- Closes the top of a small cylinder and holds down the spring of its piston seal.
- Datum: the plane where the spring must end. It is 6.5 mm outside and pushes up with 1.4 N.
- Cylinder: bore about 7.2 mm, outside 8.8 mm, top edge at 2.5 mm. Two opposite windows in its wall, 2.8 mm wide, reach from -0.2 to 1.4 mm.
- The next cylinder is only 0.2 mm away.
- A piston, 5.05 mm across, slides through the centre.
- A moving bar comes down to 3.2 mm.
- Fitted by hand from above, taken out for greasing, both while the piston is out. Steam at 121 °C, sample vapour.
- Each pipette has twelve, so 240,000 a year.

With 0.2 mm between cylinders there is no room for a cap outside, so the ring sits within the bore and snaps into the windows. It is 2.5 mm high and ends flush with the cylinder, which keeps it clear of the bar.

The ring is 6.96 mm outside. Its hole is 5.3 mm, 0.125 mm clear of the piston all round. Two barbs, 2.4 mm wide, stand out to 3.9 mm radius and overlap the windows' upper edges by 0.3 mm a side. Their ramps face down, so that a push from above squeezes the ring until they spring out. A closed ring would bind first: with the barbs pressed in by 0.3 mm a side, it would widen by about 0.28 mm a side the other way, and the bore leaves it 0.12 mm. So a 2 mm slot runs through the wall, over the full height and midway between the barbs, and the ring closes instead of going oval. The snap takes up about 1.4 mm of the slot and strains the wall opposite by about 2%, which PVDF bears. Against 1.4 N this catch has ample hold.

PVDF gives enough for the snap and stands steam and vapour. The mould parts at the barbs' catch, so it needs no slides, and the gate is on the free top face.

The part in CadQuery (millimetres):

```python
"""Cover ring."""

import cadquery as cq

PISTON_D = 5.05
COVER_Z = 46.3
CATCH_Z = 47.7
CONE_TOP = 48.8

catch = CATCH_Z - COVER_Z

# two barbs
barbs = (
    cq.Workplane("XZ")
    .polyline([(0, 0.2), (3.45, 0.2), (3.9, catch - 0.3), (3.9, catch), (0, catch)])
    .close()
    .revolve(360, (0, 0), (0, 1))
    .intersect(cq.Workplane("XY").box(2 * 1.2, 2 * 5, 2 * 5))
)

# slot through the wall, so that the ring can close as it snaps in
slot = cq.Workplane("XY").box(5, 2, 2 * 5, centered=(False, True, True))

ring = (
    cq.Workplane("XY")
    .circle(3.48)
    .extrude(CONE_TOP - COVER_Z)
    .union(barbs)
    .faces(">Z")
    .workplane(origin=(0, 0, 0))
    .hole(PISTON_D + 2 * 0.125)
    .cut(slot)
)

result = ring
```
